A spray head is clamped to its bottle by a ring that the user unscrews for refilling. Design that ring. Heights are from the bottle's rim; sizes are in mm.

- Bottle: 28-410 neck, thread 27.5 over the crest and 25.2 at the root, pitch 4.23, two turns starting 11 below the rim. A support ring, 30 across, has its top 19 below the rim.
- Clamped flange: 25.2 across, top face 3.5 above the rim when tight. Between it and the rim lies a foam gasket, 26 across when free and 1 thick when squeezed.
- The head's stem, 20 across, passes through. A step on it, 22 across, sits 5.8 above the rim and keeps the ring down.
- The ring is fitted over the stem from below, before the flange.
- The trigger comes to about 20 from the axis.
- Clamping force: about 250 N, closed by wet hands or a capping machine.
- Cleaner splashes, 5 to 40 °C.
- 5 million a year, at low tool cost.

At this volume the tool should be simple, so the collar is injection moulded in PP and its thread strips off a plain core. That limits the thread to 0.8 mm deep, with sloped flanks. It still overlaps the bottle's thread by 0.6 to 0.7 mm. Over two turns, 250 N gives 250 / (2π × 26.9 × 0.65) = 2.3 MPa. The torque at which it jumps needs testing.

The ledge has a 20.4 mm bore. It clears the stem by 0.2 mm a side and lies 2.4 mm over the flange. It is 2 mm thick, and the wall thickens toward it over the last 4 mm, where the clamping force turns the corner.

The collar is 22.5 mm high. It ends 2 mm above the support ring and 0.3 mm under the stem's step. Its 48 ribs stand 0.3 mm proud for wet fingers and run along the pull, so they need no slides.

The model, in FreeCAD:

```python
"""Collar. Its lower edge is at z = 0, 17 mm below the bottle's rim.

COLLAR_Z, THREAD_Z, RIM_Z and HEAD_Z are heights from the bottle's base.
"""

import math

import FreeCAD as App
import Part
from FreeCAD import Vector

WALL, LAND, ROOT = 1.2, 0.6, 0.4  # mouldings: wall, narrow flats, inside corners
DRAFT = 1
PLAY = 0.2
LEAD_IN = 0.3
NECK_E = 25.2
PITCH, TURNS, THREAD_W, FLANK, RUN_OUT = 25.4 / 6, 2, 2.4, 30, 25
RIM_Z, THREAD_DROP = 230, 2.5
THREAD_Z = RIM_Z - THREAD_DROP - TURNS * PITCH
GASKET_SQUEEZED = 1
HEAD_Z = RIM_Z + GASKET_SQUEEZED
COLLAR_Z, COLLAR_H, COLLAR_R, COLLAR_ROUND = 213, 22.5, 15, 1
RIBS, RIB_R, RIB_PROUD, RIB_H = 48, 0.8, 0.3, 19.5
COLLAR_BORE_R, COLLAR_DRAFT, HAUNCH = 13.8, 0.8, 4  # its wall thickens toward the ledge that clamps the flange
COLLAR_THREAD = 0.8  # depth of its 28-410 thread, where the standard has 1.2, so that it strips off the core
STEM_R = 10
FLANGE_R = 12.6
FLANGE_T = 2.5
LEDGE_Z = HEAD_Z + FLANGE_T - COLLAR_Z


def taper(length, angle=DRAFT):
    return length * math.tan(math.radians(angle))


def turned(*points):
    """A sketch of (radius, height) or (radius, height, fillet), revolved about the Z axis."""
    corners = [Vector(point[0], 0, point[1]) for point in points]
    outline = Part.Face(Part.makePolygon(corners + corners[:1]))
    solid = outline.revolve(Vector(0, 0, 0), Vector(0, 0, 1), 360)
    for radius, height, *corner in points:
        if corner:
            start = Vector(radius, 0, height)
            edges = [
                edge for edge in solid.Edges
                if len(edge.Vertexes) == 1 and edge.Vertexes[0].Point.distanceToPoint(start) < 1e-5
            ]
            solid = solid.makeFillet(corner[0], edges)
    return solid


def thread(z, *profile):
    """A right-hand neck thread from height z up; the profile is (radius, rise), from the root over the crest."""
    (root, _), (crest, _) = profile[:2]
    full_x, full_y = crest * math.cos(math.radians(RUN_OUT)), crest * math.sin(math.radians(RUN_OUT))
    run_out = [(2 * root - full_x, -full_y), (2 * full_x - root, 2 * full_y), (root + 8 * (crest - root), 0)]
    path = Part.Wire(Part.makeHelix(PITCH, TURNS * PITCH, NECK_E / 2))
    section = [Vector(radius, 0, rise) for radius, rise in profile]
    helix = path.makePipeShell([Part.makePolygon(section + section[:1])], True, True)
    for height, side in ((0, 1), (TURNS * PITCH, -1)):  # both ends run out into the root
        end = [Vector(x, side * y, height - PITCH / 2) for x, y in run_out]
        helix = helix.cut(Part.Face(Part.makePolygon(end + end[:1])).extrude(Vector(0, 0, PITCH)))
    return helix.translated(Vector(0, 0, z))


mouth, ledge = COLLAR_BORE_R + taper(LEDGE_Z - HAUNCH, COLLAR_DRAFT), STEM_R + PLAY
root, crest = COLLAR_BORE_R + ROOT, COLLAR_BORE_R - COLLAR_THREAD

rib_centre = Vector(COLLAR_R + taper(COLLAR_H) + RIB_PROUD - RIB_R, 0, 0)
rib = Part.Face(Part.Wire(Part.makeCircle(RIB_R, rib_centre))).extrude(Vector(-taper(RIB_H), 0, RIB_H))
ribs = [rib.rotated(Vector(0, 0, 0), Vector(0, 0, 1), i * 360 / RIBS) for i in range(RIBS)]

collar = turned(
    (mouth, 0), (COLLAR_R + taper(COLLAR_H), 0), (COLLAR_R, COLLAR_H, COLLAR_ROUND), (ledge + LEAD_IN, COLLAR_H),
    (ledge, LEDGE_Z + WALL), (ledge, LEDGE_Z), (FLANGE_R + LAND, LEDGE_Z, ROOT), (COLLAR_BORE_R, LEDGE_Z - HAUNCH),
).fuse(ribs).removeSplitter()

# buttress thread: its upper flank bears under the bottle's thread, and its crest follows the core's draft
flank_z = THREAD_Z - THREAD_W / 2 + taper(crest - NECK_E / 2, FLANK) - COLLAR_Z
collar = collar.fuse(
    thread(flank_z, (root, taper(root - crest, FLANK)), (crest, 0), (crest + LEAD_IN, -WALL), (root, -WALL - LAND))
)
collar = collar.cut(Part.makeCone(mouth - COLLAR_THREAD, crest, LEDGE_Z - HAUNCH))

result = collar
Part.show(result)
```
